A permanent-magnet rotor turns at up to 3000 rpm and needs a ring at each end, 24,000 a year in all. The ring closes off the ends of the magnets, which are bonded to a steel core of 69 mm diameter and reach 78.6 mm, and it gives the balancer somewhere to put putty. It sits on the shaft's 30.06 mm seat, flat against the core. The core has ten 8 mm holes on a 46 mm circle. The stator's bore is 80 mm, and a fixed plate stands 3 mm from the core's end. The ring must not short-circuit the magnets' field.

Ordinary steel would carry flux from the magnets' ends straight into the core, so the ring is austenitic stainless 304, stamped from 2 mm strip. That leaves 1 mm to the fixed plate.

Its 30 mm bore presses onto the seat with 0.06 mm of grip. The outside is 76 mm: it covers the magnets' ends by 3.5 mm and stays 2 mm from the stator.

Ten 5 mm holes lie on a 62 mm circle. They fall between the core's own holes, which end at 54 mm, and its 69 mm edge, so the core closes each one into a pocket 2 mm deep. Putty can then be added at ten angles without drilling anything.

The part in FreeCAD (millimetres):

```python
"""Balance ring. Its holes take the balancing putty."""

import math
import FreeCAD as App
import Part
from FreeCAD import Vector


def polar(radius, angle):
    return radius * math.cos(math.radians(angle)), radius * math.sin(math.radians(angle))


def circle_of(pcd, count, start=0):
    return [polar(pcd / 2, start + 360 * k / count) for k in range(count)]


CORE_BORE = 30
BALANCE_D, BALANCE_T, BALANCE_HOLE, BALANCE_HOLES = 76, 2, 5, circle_of(62, 10)

ring = Part.makeCylinder(BALANCE_D / 2, BALANCE_T)
bore = Part.makeCylinder(CORE_BORE / 2, BALANCE_T + 2, Vector(0, 0, -1))
holes = [Part.makeCylinder(BALANCE_HOLE / 2, BALANCE_T + 2, Vector(x, y, -1)) for x, y in BALANCE_HOLES]

result = ring.cut([bore] + holes)
Part.show(result)
```
